This shaft drives both chains of a magazine conveyor, between two beams whose inner faces stand 164 mm to either side of the conveyor's middle. Measured from that middle, it carries sprockets at ±139 mm and a toothed pulley whose belt runs at +75.5 mm; their hubs have 12 mm bores and one M4 set screw each, at −129, +129 and +88 mm, all from the same side. Two flange bearings of 12 mm bore, with their balls at ±158 mm, grip the shaft by set screws of their own. It turns both ways at 58 rpm with up to 3.4 N m, while the belt pulls sideways with 240 N and one chain with up to 185 N, indoors; 600 are needed a year.

The bores fix the diameter, so I check whether 12 mm is enough. The belt's 240 N, 82.5 mm from the nearer bearing, bends the shaft with 240 x 82.5 x 233.5 / 316 = 14.6 N m. A chain adds 185 x 19 x 233.5 / 316 = 2.6 N m at most. Together that is 101 MPa, and torsion adds 10 MPa of shear: low for hardened shaft steel.

Ground stock is bought to size, so hubs and bearings slide on without any turning of the diameter. Its skin is too hard for a saw blade, so an abrasive wheel cuts it to 326 mm, which leaves 1 mm to each beam, and the ends get 0.5 mm chamfers.

The torque reverses, so each hub's screw bears on a flat. The three flats lie in line, 0.5 mm deep and 12 mm long. At that depth they are 4.8 mm wide, enough for an M4 tip, and the length lets each hub be shifted to align its chain or belt. Any burr from the screw stays below the round surface, so the hub still comes off. The steel is hard, so the flats are ground.

CAD program (build123d, mm):

```python
"""Cross shaft."""

from build123d import *

X, Y, Z = Vector(1, 0, 0), Vector(0, 1, 0), Vector(0, 0, 1)
SHAFT_D = 12
BEAM_W = 20
BEAM_OUT = 184
BEAM_IN = BEAM_OUT - BEAM_W
FLAT_YS, FLAT_DEPTH, FLAT_L = (-129, 88, 129), 0.5, 12
CUT = Mode.SUBTRACT


def at(point, z=Z, x=None):
    """The place with its origin at point and its own Z along z."""
    z = Vector(z)
    return Location(Plane(Vector(point), x_dir=x or (Y if abs(z.X) > 0.9 else X), z_dir=z))


def block(x0, x1, y0, y1, z0, z1, mode=Mode.ADD):
    with Locations(((x0 + x1) / 2, (y0 + y1) / 2, (z0 + z1) / 2)):
        Box(abs(x1 - x0), abs(y1 - y0), abs(z1 - z0), mode=mode)


def boss(start, along, d, length, mode=Mode.ADD):
    with Locations(at(start, along)):
        Cylinder(d / 2, length, align=(Align.CENTER, Align.CENTER, Align.MIN), mode=mode)


SHAFT_L = 2 * BEAM_IN - 2

with BuildPart() as part:
    boss((0, -SHAFT_L / 2, 0), Y, SHAFT_D, SHAFT_L)
    chamfer(part.edges().filter_by(GeomType.CIRCLE), 0.5)
    for y in FLAT_YS:
        block(-SHAFT_D, SHAFT_D, y - FLAT_L / 2, y + FLAT_L / 2, SHAFT_D / 2 - FLAT_DEPTH, SHAFT_D, CUT)

result = part.part
```
